- Closes the left wheel gearbox of a robot, holds one bearing of each of two shafts, and carries the motor.
- Datum: wheel axis in the joint face; forward and up.
- Wheel shaft bearing: 42 × 9, at 0, 0. Countershaft bearing: 32 × 9, at 78.1 forward, 6.8 up. Each sees up to 1.5 kN.
- Motor: 57.4 forward, 63.7 up; flange 80 square, pilot 70 × 3, four M6 on a 90 circle, 3.7 kg. Its 19.6 mm pinion reaches into the case.
- Aluminium case, 7 mm wall. Angles count upward from the rear. Radius 75 about the wheel axis: M6 threads at −118, −40, 32, 76, dowel at 15. Radius 63.5 about the countershaft: M6 at 150, 245, dowel at 178. Dowels 6 mm.
- Shaft positions must hold to a few hundredths. Grease stays in.
- 400 a year.

Both gear meshes depend on where this piece puts the bearings and the motor, so all seats are milled. The outline is laser-cut from 15 mm 6061-T6 plate. At 400 a year a flat cover needs no pattern.

Thickness comes from the pockets. Each bearing sits 9.3 mm deep, with a smaller relief to 10.3 behind it, which leaves 4.7 mm of closed floor. So neither of these two shafts needs a seal on the inboard side. The motor's pilot sits in a 3.5 mm recess on the other face, clear of both bearing pockets, and its screws have 15 mm of thread to use. The 30 mm hole lets the pinion through. It also opens the gear room to the motor, so to keep the grease in, the motor must be ordered with a shaft seal and its flange set in liquid gasket. The holes of its two lower screws open into the gear room too, so these screws need thread sealant.

One dowel fits a round hole of 6.02 mm. The other fits a slot that points at the first, so it only sets the angle and small errors in spacing don't jam the cover. Six M6 screws go through ears outside the gear room, with their heads sunk 6.5 mm.

The model, in CadQuery:

```python
"""Gear cover. The origin is on the wheel axis in the motor's face: x to the rear, y up, z toward the case. The joint face is at z = 15."""

import math
import cadquery as cq

HELIX = 15
FIRST_M, MOTOR_TEETH, FIRST_TEETH = 1, 17, 100  # the pinion passes through the bore of the motor's bearing
SECOND_M, COUNTER_TEETH, SECOND_TEETH = 1.5, 23, 78
COUNTER_ANGLE, MOTOR_ANGLE = 175, 70
DOWEL_FREE = 6.02
CASE_ROOM = (67.5, 56, 24)
CASE_WALL = 7
EAR_R = 8.5
COVER_T = 15
COUNTER_BEARING = (15, 32, 9)
INNER_BEARING = (25, 42, 9)
WHEEL_MOTOR = dict(flange=80, pilot=70, circle=90, bolt=6, lengths=(100, 32, 25))  # 750 W servo frame
CLEAR = {3: 3.4, 4: 4.5, 5: 5.5, 6: 6.6, 8: 9, 10: 11}  # clearance holes
LEAD_IN, DOWEL_LEAD_IN = 0.8, 0.4


def polar(radius, angle, about=(0, 0)):
    return about[0] + radius * math.cos(math.radians(angle)), about[1] + radius * math.sin(math.radians(angle))


def circle_of(d, count, start=0, about=(0, 0)):
    return [polar(d / 2, start + 360 * k / count, about) for k in range(count)]


def taut(wheels):
    """The straight runs of a band drawn anticlockwise round (centre, radius)."""
    runs = []
    for (a, ra), (b, rb) in zip(wheels, wheels[1:] + wheels[:1]):
        out = math.degrees(math.atan2(b[1] - a[1], b[0] - a[0]) - math.acos((ra - rb) / math.dist(a, b)))
        runs.append((polar(ra, out, a), polar(rb, out, b), out))
    return runs


def banded(wheels):
    """The area inside such a band."""
    runs = taut(wheels)
    outline = cq.Workplane("XY").moveTo(*runs[-1][1])
    for (centre, radius), before, after in zip(wheels, runs[-1:] + runs, runs):
        sweep = (after[2] - before[2]) % 360
        outline = outline.threePointArc(polar(radius, before[2] + sweep / 2, centre), after[0])
        if after is not runs[-1]:
            outline = outline.lineTo(*after[1])
    return outline.close()


def mouths(part, face, *diameters):
    """The rims of round holes in a face."""
    return part.faces(face).edges("%CIRCLE").filter(lambda e: any(abs(2 * e.radius() - d) < 1e-3 for d in diameters))


def pitch_r(module, teeth, helix=HELIX):
    return module * teeth / 2 / math.cos(math.radians(helix))


def motor_bolts(motor, about=(0, 0)):
    return circle_of(motor["circle"], 4, 45, about)


COUNTER = polar(pitch_r(SECOND_M, COUNTER_TEETH + SECOND_TEETH), COUNTER_ANGLE)
MOTOR = polar(pitch_r(FIRST_M, MOTOR_TEETH + FIRST_TEETH), MOTOR_ANGLE, COUNTER)
EAR_OUT = CASE_WALL + 0.5
CASE_SCREWS = [polar(CASE_ROOM[0] + EAR_OUT, a) for a in (-118, -40, 32, 76)] + [polar(CASE_ROOM[1] + EAR_OUT, a, COUNTER) for a in (150, 245)]
CASE_DOWELS = [polar(CASE_ROOM[0] + EAR_OUT, 15), polar(CASE_ROOM[1] + EAR_OUT, 178, COUNTER)]


def case_section(grow):
    return banded([((0, 0), CASE_ROOM[0] + grow), (MOTOR, CASE_ROOM[2] + grow), (COUNTER, CASE_ROOM[1] + grow)])


COVER_BORES = [(spot, d, size[2] + deep) for spot, size in (((0, 0), INNER_BEARING), (COUNTER, COUNTER_BEARING)) for d, deep in ((size[1], 0.3), (size[1] - 6, 1.3))]
PILOT_DEEP = 3.5
PINION_HOLE = 30
CASE_HEAD = (11, 6.5)


def gear_cover_blank():
    flange = (
        cq.Workplane("XY")
        .center(*MOTOR)
        .rect(WHEEL_MOTOR["flange"] + 4, WHEEL_MOTOR["flange"] + 4)
        .extrude(COVER_T)
        .edges("|Z")
        .fillet(8)
    )
    return (
        case_section(CASE_WALL)
        .extrude(COVER_T)
        .pushPoints(CASE_SCREWS + CASE_DOWELS)
        .circle(EAR_R)
        .extrude(COVER_T)
        .union(flange)
    )


def make_gear_cover():
    # the motor's face
    part = (
        gear_cover_blank()
        .pushPoints([MOTOR])
        .circle(WHEEL_MOTOR["pilot"] / 2)
        .cutBlind(PILOT_DEEP)
        .pushPoints(CASE_SCREWS)
        .circle(CASE_HEAD[0] / 2)
        .cutBlind(CASE_HEAD[1])
    )
    part = mouths(part, "<Z", WHEEL_MOTOR["pilot"]).chamfer(LEAD_IN)

    # the joint face
    part = part.copyWorkplane(cq.Workplane("XY", origin=(0, 0, COVER_T)))
    for spot, d, deep in COVER_BORES:
        part = part.pushPoints([spot]).circle(d / 2).cutBlind(-deep)
    part = mouths(part, ">Z", INNER_BEARING[1], COUNTER_BEARING[1]).chamfer(LEAD_IN)
    part = (
        part.pushPoints([MOTOR])
        .hole(PINION_HOLE)
        .pushPoints(motor_bolts(WHEEL_MOTOR, MOTOR))
        .hole(WHEEL_MOTOR["bolt"])
        .pushPoints(CASE_SCREWS)
        .hole(CLEAR[6])
        .pushPoints(CASE_DOWELS[:1])
        .hole(DOWEL_FREE)
    )
    part = mouths(part, ">Z", DOWEL_FREE).chamfer(DOWEL_LEAD_IN)

    # The second dowel only clocks a piece, so its hole is a slot toward the first.
    other, spot = CASE_DOWELS
    toward = math.degrees(math.atan2(other[1] - spot[1], other[0] - spot[0]))
    return part.pushPoints([spot]).slot2D(2 + DOWEL_FREE, DOWEL_FREE, toward).cutThruAll()


result = make_gear_cover()
```
